The lid closes the underside of a small battery case for a toy aircraft, for good, so that a child never touches the cell.

Coordinates in mm: x left and y aft of the case's centre, z up from its ABS rim.

- Rim: 0.9 wide, round an outline of 19 × 38.5 with 2 mm corners. A side chamber widens it to x = 14.15, from the front end to y = −3.3.
- The opening over the cell is 17.2 × 36.7.
- A socket sits in the chamber at (11.4, −7.5), 3.4 × 6.4, underside at z = 4.4. Its top is glued into a close hole in the chamber's roof. Plugging in pushes it down, and the lid must back it up.
- Its soldered tails, 1.6 across, hang 2 mm down at y = −8.9 and −6.1.
- A 10.4 g cell, in a fall that stops at 100 g.
- 200,000 a year.

"For good" rules out screws and clips. The rim is ABS, so an ABS lid can be welded to it by ultrasound in one quick stroke. A pointed ridge, 0.4 mm wide and 0.3 mm high, runs round the middle of the rim's width and melts first.

The plate follows the case's outline and is 1.05 mm thick. A tongue 0.5 mm high fits the opening with 0.1 mm each side and keeps the lid in place under the horn. In the fall the cell presses with 0.0104 × 981 = 10 N. Over some 118 mm of weld that is less than 0.1 N per mm.

Two posts, 1 mm across at the top and 4.4 mm high, stand under the rear end of the socket and back it against the push of plugging in. The push comes 2.7 mm ahead of them, so the hole in the roof and its glue must keep the front end from tipping down. They straddle the rear tail with about 0.4 mm to spare. Everything stands on one face, so the injection mould opens straight.

The model, in OpenSCAD:

```openscad
// Battery lid. The case's closed floor. A tongue locates it for the ultrasonic weld, whose ridge melts into the case's rim; two posts back the socket, clear of its soldered tails. Here z counts from the floor that the aircraft stands on, and the case's rim lies at z = 17.4.

$fn = 96;
eps = 0.01;

GLUE = 0.1;
DRAFT = 0.6;
INSIDE_R = 0.35;
PLAY = 0.2;
SPINE_TOP = 32.8;  // a height in the aircraft, just under its circuit board; the socket's height follows from it
CASE_W = 19;
CASE_L = 38.5;
CASE_R = 2;
CASE_Z = 17.4;
CASE_WALL = 0.9;
LID_T = 1.05;
TONGUE_W = 1;
TONGUE_H = 0.5;
TONGUE_DRAFT = 3;
LID_POST_D = 1;
// the weld's energy director, drawn as moulded: it melts where it stands in the case's rim
RIDGE_W = 0.4;
RIDGE_H = 0.3;
RIDGE_ANGLE = 60;
BLISTER_X = 14.15;
BLISTER_Y = -3.3;
BLISTER_R = 1.3;
BOARD_Z = SPINE_TOP + PLAY;
BATTERY_PINS = [11.4, -7.5];
PLUG_W = 3.4;
PLUG_L = 6.4;
SHROUD_H = 7;
GRIP_H = 4;
BLISTER_TOP = BOARD_Z - SHROUD_H - PLAY;

inset = CASE_WALL + GLUE;
r = LID_POST_D / 2;
seat = BLISTER_TOP - GRIP_H;

module rounded(size, radius) {
    translate([radius, radius])
        offset(r = radius)
            square([size[0] - 2 * radius, size[1] - 2 * radius]);
}

module floor_outline() {
    translate([-CASE_W / 2, -CASE_L / 2])
        rounded([CASE_W, CASE_L], CASE_R);
    translate([0, -CASE_L / 2])
        rounded([BLISTER_X, BLISTER_Y + CASE_L / 2], BLISTER_R);
}

// A rounded block from z0 to z1 that has its nominal size at z = 0 and narrows upwards by the draft
module drafted(w, l, radius, z0, z1, draft) {
    hull()
        for (sx = [-1, 1], sy = [-1, 1])
            translate([sx * (w / 2 - radius), sy * (l / 2 - radius), z0])
                cylinder(h = z1 - z0, r1 = radius - z0 * tan(draft), r2 = radius - z1 * tan(draft));
}

module tongue() {
    difference() {
        drafted(CASE_W - 2 * inset, CASE_L - 2 * inset, CASE_R - inset,
                0, TONGUE_H, TONGUE_DRAFT);
        drafted(CASE_W - 2 * (inset + TONGUE_W), CASE_L - 2 * (inset + TONGUE_W), INSIDE_R,
                -eps, TONGUE_H + eps, -TONGUE_DRAFT);
    }
}

// The weld's ridge runs round the middle of the case's wall
module ridge() {
    steps = $fn / 4;
    lean = RIDGE_H * tan(RIDGE_ANGLE / 2);
    // The floor's corners, counterclockwise: centre, radius, first and last angle
    corners = [
        [[BLISTER_X - BLISTER_R, -CASE_L / 2 + BLISTER_R], BLISTER_R, -90, 0],
        [[BLISTER_X - BLISTER_R, BLISTER_Y - BLISTER_R], BLISTER_R, 0, 90],
        [[CASE_W / 2, BLISTER_Y], 0, 90, 0],
        [[CASE_W / 2 - CASE_R, CASE_L / 2 - CASE_R], CASE_R, 0, 90],
        [[-CASE_W / 2 + CASE_R, CASE_L / 2 - CASE_R], CASE_R, 90, 180],
        [[-CASE_W / 2 + CASE_R, -CASE_L / 2 + CASE_R], CASE_R, 180, 270]
    ];
    // The ridge's section: distance in from the floor's edge, height
    section = [
        [(CASE_WALL - RIDGE_W) / 2, 0],
        [(CASE_WALL - RIDGE_W) / 2 + lean, RIDGE_H],
        [(CASE_WALL + RIDGE_W) / 2 - lean, RIDGE_H],
        [(CASE_WALL + RIDGE_W) / 2, 0]
    ];
    n = len(corners) * (steps + 1);
    points = [
        for (c = corners, i = [0 : steps], p = section)
            let (a = c[2] + (c[3] - c[2]) * i / steps, d = c[1] - p[0])
                [c[0][0] + d * cos(a), c[0][1] + d * sin(a), p[1]]
    ];
    faces = [
        for (i = [0 : n - 1], k = [0 : 3])
            let (j = (i + 1) % n, m = (k + 1) % 4)
                [4 * i + k, 4 * i + m, 4 * j + m, 4 * j + k]
    ];
    polyhedron(points = points, faces = faces, convexity = 6);
}

module posts() {
    for (side = [1, -1])
        translate([BATTERY_PINS[0] + side * (PLUG_W / 2 - r), BATTERY_PINS[1] + PLUG_L / 2 - r, 0])
            cylinder(h = seat - CASE_Z, r1 = r + (seat - CASE_Z) * tan(DRAFT), r2 = r);
}

translate([0, 0, CASE_Z])
    union() {
        translate([0, 0, -LID_T])
            linear_extrude(height = LID_T)
                floor_outline();
        tongue();
        ridge();
        posts();
    }
```
